- Keeps spilled drinks and mop water off a power switch and a charge socket in the rear wall of a restaurant robot. Staff open it by hand every day, and it must not get lost.
- Datum: the centre of the port, at the rim of its recess.
- Opening in the wall: 36 x 58 mm, upright, with round ends. The wall leans and curves: on the centre line its face is 2 mm outside the rim at mid-height, 3 mm at the bottom and 1 mm at the top.
- Recess: 30 x 52 mm at the rim, 7.1 mm deep, with walls that close in by 2°.
- The socket stands up to 0.1 mm short of the rim.
- A 2.7 mm hole goes through the 2.5 mm recess floor, 22.7 mm below centre. Behind it about 25 mm is free, up to the socket's lead.
- Room: at most 7 mm outside the rim.
- 2,000 a year.

Daily opening, a seal and a captive cover all suit one soft piece, so I mould it in silicone.

A 1.8 mm plate, 35.5 x 57.5 mm, fills the opening, flush to within 1.2 mm, and rests on the rim, just clear of the socket. Behind it a skirt 3.5 mm long and 1.5 mm thick goes into the recess. It is 0.3 mm oversize on each side, so it seals and holds by its own squeeze, with no latch. A small lip near the top, 2.5 mm proud, gives a fingernail hold.

The tether is 2.4 mm thick and ends in a 4 mm tapered knob, which has to go through the 2.7 mm hole and stay behind it. Alone, the knob couldn't be pulled through: its 2 mm tip jams 0.9 mm into a hole 2.5 mm deep, so nothing comes out behind to grip. So a tail 2 mm thick and 15 mm long runs on from the tip, and 13.4 mm of it stands out behind the floor when the knob jams. The knob is wetted and pulled through by it. Then the tail is cut off, for with the cover shut it would reach 31.5 mm behind the floor, where about 25 mm is free. The tether lets the cover come out 14 mm. The skirt is free after 3.5 mm, and the rest lets the cover turn aside.

Compression moulding parts at the back of the plate. The knob can't be left to strip out of a solid core: it would have to squeeze to 36% of its area, square shoulder first, along 23.6 mm of 2.4 mm bore, which risks tearing the tether at every shot. So the core has a loose insert round tether, knob and tail, split lengthwise, that comes out with the cover and is opened by hand. Its split also lets the air out of the tail's end, 41 mm deep.

The model, in build123d:

```python
"""Port cover. Lies nearly flush in the wall. Its skirt seals in the recess; pulled out by its lip, it hangs by its tether.

The origin lies on the floor under the middle of the robot, which faces -y. The brief's datum, the port's centre at the rim, is at (0, 225.6, 136), with y outward and z up.
"""

from build123d import *

THIN_WALL = 2.5
DRAFT = 1
PLAY = 0.25  # round a pane or panel that is set into a moulding
PORT_W, PORT_H, PORT_Z, PORT_RIM_Y = 36, 58, 136, 225.6
PORT_Y = 218.5
PORT_WALL = 3
FLAP_T, FLAP_SKIRT, FLAP_GRIP, FLAP_PULL = 1.8, (1.5, 3.5), 0.3, 14  # the port's cover: its skirt, how tight that is, and how far it pulls out
TETHER_D, TETHER_KNOB, TETHER_Z = 2.4, (4, 2.5), 113.3
TETHER_TAIL = 15  # pulls the knob through its hole, and is then cut off
UP = (Align.CENTER, Align.CENTER, Align.MIN)


def facing(point, way):
    """A place at the point, with its z along the way."""
    return Plane(point, z_dir=way).location


def across(y, way=-1):
    """The upright plane at y that looks forward (-1) or back (1); its second axis points up."""
    return Plane((0, y, 0), x_dir=(-way, 0, 0), z_dir=(0, way, 0))


def stadium(plane, width, height, at=(0, 0)):
    with BuildSketch(plane) as sketch:
        with Locations(at):
            SlotOverall(max(width, height), min(width, height), rotation=90 * (height > width))
    return sketch.sketch


def port_recess(grow, start):
    """The room that switch and socket stand in, from y = start outward; its walls fall outward, so that it drains."""
    width, height = (size - 2 * (PORT_WALL - grow) for size in (PORT_W, PORT_H))
    with BuildPart() as recess:
        extrude(stadium(across(PORT_RIM_Y), width, height, (0, PORT_Z)), PORT_RIM_Y - start, taper=2 * DRAFT)
    return recess.part


(skirt_t, skirt_l), (knob_d, knob_l), face = FLAP_SKIRT, TETHER_KNOB, PORT_RIM_Y + FLAP_T
neck = PORT_RIM_Y - PORT_Y + THIN_WALL + FLAP_PULL
with BuildPart() as cover:
    add(port_recess(FLAP_GRIP, PORT_RIM_Y - skirt_l))
    add(port_recess(FLAP_GRIP - skirt_t, PORT_Y), mode=Mode.SUBTRACT)
    extrude(stadium(across(PORT_RIM_Y, 1), PORT_W - 2 * PLAY, PORT_H - 2 * PLAY, (0, PORT_Z)), FLAP_T)
    extrude(stadium(across(face, 1), 12, 2.5, (0, PORT_Z + PORT_H / 2 - 5)), 2.5, taper=5)
    with BuildPart(facing((0, PORT_RIM_Y, TETHER_Z), (0, -1, 0))):
        Cylinder(TETHER_D / 2, neck, align=UP)
        with Locations((0, 0, neck)):
            Cone(knob_d / 2, TETHER_D / 2 - 0.2, knob_l, align=UP)
        with Locations((0, 0, neck + knob_l)):
            Cylinder(TETHER_D / 2 - 0.2, TETHER_TAIL, align=UP)

result = cover.part
```
